In a pedal robot's brake drive, a strain wave gear's fixed spline must sit over a return spring that is wider than the spline's bolt circle and goes in first. This part closes the spring's chamber and holds the spline true to it. From the chamber's rim face: the chamber is 108 mm in bore, the spring's edge lies 6.5 mm below, and the spline's back face 7 mm above. The spline is 110 mm across and 9 mm thick, with twelve M4 screws on a 100 mm circle; the housing takes the outer part of its rim, from 10.7 mm up. The housing's 1.5 mm O-ring lies round the rim, between a shoulder 11.65 mm up and the end of this part, which must stand at 10.5 mm to squeeze it to 1.15 mm. An 82 mm flexing cup turns inside. The rim has five M4 threads on radius 61.3 mm, 60° apart; the spring's hook takes the sixth place. The housing leaves a 67 mm radius, with 10 mm bosses midway between the threads on radius 63 mm. Peak torque is 180 N m; 40 a year.

Since the spring cannot pass the spline's bolt circle, the carrier is a separate ring fitted after it. Its job is concentricity: a spigot 3 mm high fits the 108 mm chamber with 0.01 mm of clearance, and a lip centres the spline's 110 mm rim. Both seats are turned in one chucking after the milling, so they share an axis.

The lip is 3.5 mm high and 2.5 mm wide. It uses only part of the spline's 9 mm, which leaves the rest of the rim for the housing.

Five M4 screws carry 180 N m at 61.3 mm, about 590 N each. They stand in lobes 10.4 mm across, which pass between the housing's bosses; a sixth lobe covers the spring's hook. The 92 mm bore leaves 5 mm round the flexing cup. Milled 6061, anodised with the seats masked.

The model, in CadQuery:

```python
"""Brake spline carrier. The brake's spring is wider than its spline's bolt circle, so this ring closes the chamber after the spring and carries the spline. The chamber's rim face is at Z = 44, and Z rises toward the spline."""

import math
import cadquery as cq

CLEARANCE = {3: 3.4, 4: 4.5, 5: 5.5, 6: 6.6}
LEAD_IN = 0.5
SNUG = 0.01  # comes off the pilots that centre a strain wave set
COVER_POCKET_R = 4.4
ROLLER_Z = 10
ROLLER_W = 8
LOCK_RING_T = 4
RING_Z = ROLLER_Z + ROLLER_W
LOCK_END = RING_Z + LOCK_RING_T
HOOK_BEND_R = 5.5
SPRING_PLAY, NECK_GAP, CHAMBER_GAP = 0.5, 1, 1  # round the coils
HOOK_BEND = 105
HOOK_END_L, HOOK_SLOT_W = 1.5, 6.2  # the spring's outer end, in the chamber's wall
SPRING_Z = LOCK_END + SPRING_PLAY
SPLINE_LIP_W = 2.5
PILOT_LEAD_IN = 0.3
CARRIER_SEAT_T = 7
CARRIER_FOOT_T = 4
HOOK_LOBE_D = 11


def polar(radius, angle):
    return radius * math.cos(math.radians(angle)), radius * math.sin(math.radians(angle))


def ring_of(radius, count, start=0):
    return [polar(radius, start + k * 360 / count) for k in range(count)]


LOBES = ring_of(61.3, 6, 299)  # of the brake's spring chamber, between the housing's bosses: five for screws, the last for the spring's hook
lean = -24.5
carrier_bore, carrier_screws = 92, LOBES[:-1]
strip_w, strip_t, quarters, neck_d, chamber_d = 15, 3.8, 17, 56.5, 108  # return spring
gear_d, gear_l, spline_t, spline_circle, spline_screw, lip_h = 110, 22, 9, 100, 4, 3.5  # flat strain wave set size 32
CARRIER_SPIGOT_H = 3
SCREW_LOBE_D = 10.4

first_coil, last_coil = neck_d / 2 + NECK_GAP + strip_t / 2, chamber_d / 2 - CHAMBER_GAP - strip_t / 2
coil_step = (last_coil - first_coil) / quarters
hook_turn = lean - 90 * quarters

flex_z = SPRING_Z + strip_w + SPRING_PLAY
gear_end = flex_z + gear_l
spline_z = gear_end - spline_t
lip_d, lip_end = gear_d + 2 * SPLINE_LIP_W, spline_z + lip_h
chamber_top, spline_screws = spline_z - CARRIER_SEAT_T, ring_of(spline_circle / 2, 12)


def hook_slot_end():
    """The centre of the hook's lobe, reached from the spring's last coil."""
    place = (
        cq.Location((0, 0, 0), (0, 0, 1), hook_turn)
        * cq.Location((last_coil + HOOK_BEND_R, -coil_step / 2, 0))
        * cq.Location((0, 0, 0), (0, 0, 1), HOOK_BEND - 90)
        * cq.Location((HOOK_END_L, -HOOK_BEND_R + (strip_t - HOOK_SLOT_W) / 2, 0))
    )
    return place.toTuple()[0][:2]


def lobe(x, y, diameter):
    """A lobe of the foot, drawn on -X with its seam toward the axis, then turned into place."""
    return (
        cq.Workplane("XY", origin=(0, 0, chamber_top))
        .moveTo(-math.hypot(x, y), 0)
        .circle(diameter / 2)
        .extrude(CARRIER_FOOT_T)
        .rotate((0, 0, 0), (0, 0, 1), math.degrees(math.atan2(y, x)) + 180)
    )


spigot, bottom = chamber_d - SNUG, chamber_top - CARRIER_SPIGOT_H

# The foot, with a lobe for the hook and one for each screw
foot = cq.Workplane("XY", origin=(0, 0, chamber_top)).circle(lip_d / 2).extrude(CARRIER_FOOT_T)
foot = foot.union(lobe(*hook_slot_end(), HOOK_LOBE_D))
for x, y in carrier_screws:
    foot = foot.union(lobe(x, y, SCREW_LOBE_D))
foot = foot.edges("|Z").fillet(COVER_POCKET_R)

# The spigot, the body and the lip that centres the circular spline
body = (
    cq.Workplane("XZ")
    .polyline([
        (0, bottom),
        (spigot / 2 - LEAD_IN, bottom),
        (spigot / 2, bottom + LEAD_IN),
        (spigot / 2, chamber_top),
        (lip_d / 2, chamber_top),
        (lip_d / 2, lip_end),
        (gear_d / 2 + PILOT_LEAD_IN, lip_end),
        (gear_d / 2, lip_end - PILOT_LEAD_IN),
        (gear_d / 2, spline_z),
        (0, spline_z),
    ])
    .close()
    .revolve(360, (0, 0, 0), (0, 1, 0))
)

carrier = (
    body.union(foot)
    .copyWorkplane(cq.Workplane("XY", origin=(0, 0, spline_z)))
    .hole(carrier_bore)
    .pushPoints(spline_screws)
    .hole(spline_screw)
    .pushPoints(carrier_screws)
    .hole(CLEARANCE[4])
)

result = carrier
```
